Please design the cover for the service opening of an electronics box on an animal-room instrument. Staff take it off to reach the plugs and a fuse; otherwise it keeps out drips, dust and fingers. It carries no load.

Datum is the centre of the opening, in a flat upright wall. The opening is 156 mm wide and 34 mm high, with 3 mm corners. The wall has four M3 threads, flush outside, at ±83.5 mm across and ±12 mm up.

The flat of the wall runs from 25 mm below the datum to a deck 26 mm above it. Cable grommets begin 95 mm to either side. Expect urine splashes and wiping with 70 % ethanol. We need 30 a year.

A flat cover is enough, since it only has to overlap the opening and carries nothing. I make it 178 x 44 mm. That laps the wall by 11 mm at each end, where the screws sit, and by 5 mm above and below. It stays 6 mm short of the grommets and 4 mm under the deck.

The sheet is 1.5 mm 5052 aluminium, laser-cut with its four holes in one pass, so there is nothing to fold or tap. The holes are 3.4 mm, which lets M3 screws find threads that are up to 0.2 mm out. Each hole's centre is 5.5 mm from the end of the sheet.

The corners have a 3 mm radius and the edges are tumbled, because people handle it. Black anodising protects it from urine and ethanol.

The part in CadQuery (millimetres):

```python
"""Hatch, drawn lying flat: from the centre of the opening, x runs across the wall, y up it and z out of it."""

import cadquery as cq

SIDES = (-1, 1)
CLEARANCE = {2: 2.4, 2.5: 2.9, 3: 3.4, 4: 4.5}  # ISO 273 medium

SHEET = 1.5
HATCH = (156, 34)
HATCH_LAP = (11, 5)
HATCH_Z = 28
HATCH_SCREWS = [(a * (HATCH[0] + HATCH_LAP[0]) / 2, HATCH_Z + b * 12) for a in SIDES for b in SIDES]  # across, and up from the underside of the box

length, width = [size + 2 * lap for size, lap in zip(HATCH, HATCH_LAP)]
thickness = SHEET
r = 3

result = (
    cq.Workplane("XY")
    .box(length, width, thickness, centered=(True, True, False))
    .edges("|Z")
    .fillet(r)
    .faces(">Z")
    .workplane(origin=(0, 0, thickness))
    .pushPoints([(y, z - HATCH_Z) for y, z in HATCH_SCREWS])
    .hole(CLEARANCE[3])
)
```
